- Joins a bought steering wheel to the shaft of a force-feedback unit.
- Datum: the end of a 19 mm collar on the shaft, against which this part rests.
- Shaft: 15 mm in diameter, hollow, standing 32 mm out from the datum. It has two drilled cone seats for M5 set screws, 12 mm from the datum and 90 degrees apart.
- Wheel: flat spokes with six holes for M5 screws on a 70 mm circle. With the wheel straight, one hole is at the top, and the shaft's two seats face left and down as the driver sees them. A lead comes out of the shaft's bore to a plug in the middle of the wheel.
- Torque: 3.9 N m both ways, reversing quickly, without play.
- A technician must be able to take it off with a hexagon key, because the unit's housing comes off over the shaft.
- Quantity: 60 a year.

A hub with one bore and one flange is a lathe part, so I turn it from 6061 aluminium bar. The flange is 82 mm across, which leaves 6 mm outside the centres of the M5 threads, and 8 mm thick, so each thread is 1.6 diameters long.

Behind it a 36 mm neck brings the length to 34 mm. The shaft then ends 2 mm below the wheel's seat and can't hold the spokes off. The bore goes right through for the lead and is reamed to 15.03 mm for a close fit.

A key would need a slot in shaft and hub and would still have play. Two M5 set screws at 90 degrees go into the shaft's cone seats and push the hub to one side of the fit. The torque puts 3.9 / 0.0075 = 520 N on the two points together. The 10.5 mm wall gives the screws a long thread. Medium thread locker keeps the reversing torque from working them loose, and a hexagon key still turns them. Slackening them frees the hub. It is powder coated black, with the bores masked.

CAD program (CadQuery, mm):

```python
"""Wheel hub."""

import cadquery as cq

LEAD_IN = 0.5
WHEEL_BEARING = (15, 32, 9)
RIM_PCD = 70
HUB_L = 34
HUB_D = 36
HUB_FLANGE = (82, 8)
HUB_BOLT_Z = 12
HUB_SCREW = 5
RIM_SCREW = 5

hub_r = HUB_D / 2
flange_r = HUB_FLANGE[0] / 2
flange_z = HUB_L - HUB_FLANGE[1]
bore_r = (WHEEL_BEARING[0] + 0.03) / 2
edge = 2 * LEAD_IN

HUB_OUTLINE = [
    (hub_r - edge, 0),
    (hub_r, edge),
    (hub_r, flange_z),
    (flange_r - edge, flange_z),
    (flange_r, flange_z + edge),
    (flange_r, HUB_L - edge),
    (flange_r - edge, HUB_L),
]
HUB_BORE = [
    (bore_r + LEAD_IN, HUB_L),
    (bore_r, HUB_L - LEAD_IN),
    (bore_r, LEAD_IN),
    (bore_r + LEAD_IN, 0),
]

hub = (
    cq.Workplane("XZ")
    .polyline(HUB_OUTLINE + HUB_BORE)
    .close()
    .revolve(360, (0, 0, 0), (0, 1, 0))
)

# Rim screws, through the flange
rim_holes = (
    cq.Workplane("XY", origin=(0, 0, flange_z - 1))
    .polarArray(RIM_PCD / 2, 90, 360, 6)
    .circle(RIM_SCREW / 2)
    .extrude(HUB_FLANGE[1] + 2)
)

# Hub screws, from the left and from astern into the bore
left_hole = (
    cq.Workplane("YZ", origin=(0, 0, HUB_BOLT_Z))
    .circle(HUB_SCREW / 2)
    .extrude(-hub_r)
)
astern_hole = (
    cq.Workplane("XZ", origin=(0, 0, HUB_BOLT_Z))
    .circle(HUB_SCREW / 2)
    .extrude(hub_r)
)

result = hub.cut(rim_holes).cut(left_hole).cut(astern_hole)
```
